A robot's drive rod swings on a pin between two ears, and this part closes the pin's free end: it fills the ear's 60 mm bore, which runs from 46 to 82 mm off the rod's centre, and must press the bearing's inner ring (50 mm bore, near face at 11.5 mm) towards the pin's far shoulder without squeezing the ears together. The pin has a 50.02 mm seat that ends at 50 mm, with an M16 thread 30 mm deep for a 45 mm cap screw, and a bought blanking cap for a 26 mm hole will cover the screw's head. A 60 mm lip seal in the rod runs on the part between 32 and 40 mm, in grease. The ear takes half of the rod's force, an estimated 28 kN in an emergency stop, and with two per robot we need 1,200 a year.

Pressing on the ring without touching the ear calls for a floating cup. It is 59.96 mm outside, so it slides in the ear with 0.04 mm play, and its rim reaches in to the ring at 11.5 mm. The 70 mm head starts at 82.5 mm, half a millimetre off the ear, so the screw's pull goes into the bearing ring and not into the casting.

Inside, a 50.1 mm bore passes over the pin. Its floor lies at 52 mm, 2 mm beyond the pin's end, so the cup cannot bottom first. The 16 mm web carries the screw, which still finds 27 mm of thread. A 26 mm counterbore takes the screw's head and the blanking cap.

On the ear, 28,000 / (60 x 36) gives 13 MPa. The wall beside the pin is only 5 mm, so I choose 42CrMo4. All faces are round, and the cup is turned from bar and parted off, then clamped again for its other end, since the pin's bore and the counterbore open at opposite ends. Where the seal's lip runs, the outside is finished to Ra 0.2 to 0.8 without a turning spiral, which could carry grease past the lip.

The model, in FreeCAD:

```python
"""Rod cup."""

import FreeCAD as App
import Part
from FreeCAD import Vector

LEAD_IN = 0.8
SLIP = 0.04
CLEARANCE = {3: 3.4, 4: 4.5, 5: 5.5, 6: 6.6, 8: 9, 10: 11, 12: 13.5, 16: 17.5, 20: 22, 24: 26}
EAR_Y = 82
ROD_BEARING = (50, 90, 23)
FORK_PIN_D = 60


def half_section(profile):
    """The sketch of a round piece from points (diameter, z); a third number chamfers that corner."""
    points, corners = [Vector(p[0] / 2, 0, p[1]) for p in profile], []
    for k, p in enumerate(points):
        near = (points[k - 1], points[(k + 1) % len(points)])
        corners += [p + (q - p).normalize() * profile[k][2] for q in near] if len(profile[k]) > 2 else [p]
    return Part.Face(Part.makePolygon(corners + corners[:1]))


half = EAR_Y
shoulder = ROD_BEARING[2] / 2
head = 70

d, bore, floor = FORK_PIN_D - SLIP, ROD_BEARING[0] + 0.1, half - 30
section = half_section([(bore, shoulder, 0.5), (d, shoulder, LEAD_IN), (d, half + 0.5), (head, half + 0.5), (head, half + 5, 1.5), (26, half + 5), (26, half - 14),
                        (CLEARANCE[16], half - 14), (CLEARANCE[16], floor), (bore, floor)])
cup = section.revolve(Vector(0, 0, 0), Vector(0, 0, 1), 360)

result = cup
Part.show(result)
```
